One side of a spray lance's tilting head is a plate that holds the axle's end and limits the swing. With zero on the tilt axis, x forward and y up, the axle's 6 mm end stands 1.8 mm into the plate and is held by an M4 screw. Four M3 clamp screws pass at x = −39.5 and −67.5, y = 2 and −26. Two more, at (−14, −25) and (28, −13), hold a guide pad on the inside. A 3 mm pin on the swinging part moves at 40 mm radius, from 43° to 103° below forward, and must be stopped at both ends. The drive can push with 8 N·m. The head works in spray, and 60 are built a year.

The plate can be both the axle's support and the stop if the pin runs in a curved slot. That saves separate stop pieces. At 40 mm radius the drive pushes with 8 / 0.04 = 200 N, which on a 3 mm pin in a 2 mm plate is 33 MPa. Phenolic laminate bears that, and is light and rustproof.

I rout it from sheet. The slot is 3.5 mm wide, so the pin runs free, and its ends stop the swing within 0.4° of the wanted angles. The rim round the axis has a radius of 45.5 mm and leaves 3.75 mm outside the slot.

A tail runs back to x = −77 for the clamp screws, and the top is cut off 9 mm above the axis. The axle's hole is reamed to 6 mm; the screw holes are 3.4 mm. The 2 mm thickness just covers the axle's end, so its screw clamps the plate.

CAD program (CadQuery, mm):

```python
"""Slotted cheek."""

import math

import cadquery as cq

CLEAR = {3: 3.4, 4: 4.5, 5: 5.5, 6: 6.6}
CLAMP_BOLTS = 28
PIVOT_DROP = 12
TILT_MAX = 60
CHEEK_T, CHEEK_R, CHEEK_TOP, CHEEK_BOTTOM, CHEEK_BACK, HEAD_CLAMPS = 2, 45.5, 9, -32, -77, (-39.5, -67.5)
STOP_R, STOP_ANGLE, STOP_D = 40, -43, 3
PAD_SCREWS = [(-14, -25), (28, -13)]
AXLE_END_D = 6
HEAD_BOLTS = [(x, -PIVOT_DROP + s * CLAMP_BOLTS / 2) for x in HEAD_CLAMPS for s in (-1, 1)]


def polar(radius, angle):
    a = math.radians(angle)
    return radius * math.cos(a), radius * math.sin(a)


def cheek_blank(bottom):
    return (
        cq.Workplane("XY")
        .moveTo(CHEEK_BACK, CHEEK_TOP)
        .lineTo(math.sqrt(CHEEK_R**2 - CHEEK_TOP**2), CHEEK_TOP)
        .threePointArc((0, -CHEEK_R), (-math.sqrt(CHEEK_R**2 - bottom**2), bottom))
        .lineTo(CHEEK_BACK, bottom)
        .close()
        .extrude(CHEEK_T)
        .edges("|Z")
        .fillet(3)
    )


track_w = STOP_D + 0.5
track_in, track_out = STOP_R - track_w / 2, STOP_R + track_w / 2
track_end = STOP_ANGLE - TILT_MAX
track = (
    cq.Workplane("XY")
    .moveTo(*polar(track_out, STOP_ANGLE))
    .threePointArc(polar(track_out, STOP_ANGLE - TILT_MAX / 2), polar(track_out, track_end))
    .tangentArcPoint(polar(track_in, track_end), relative=False)
    .threePointArc(polar(track_in, STOP_ANGLE - TILT_MAX / 2), polar(track_in, STOP_ANGLE))
    .tangentArcPoint(polar(track_out, STOP_ANGLE), relative=False)
    .close()
    .extrude(CHEEK_T)
)

cheek = (
    cheek_blank(CHEEK_BOTTOM)
    .cut(track)
    .faces(">Z")
    .workplane(origin=(0, 0, 0))
    .hole(AXLE_END_D)
    .pushPoints(HEAD_BOLTS + PAD_SCREWS)
    .hole(CLEAR[3])
)

result = cheek
```
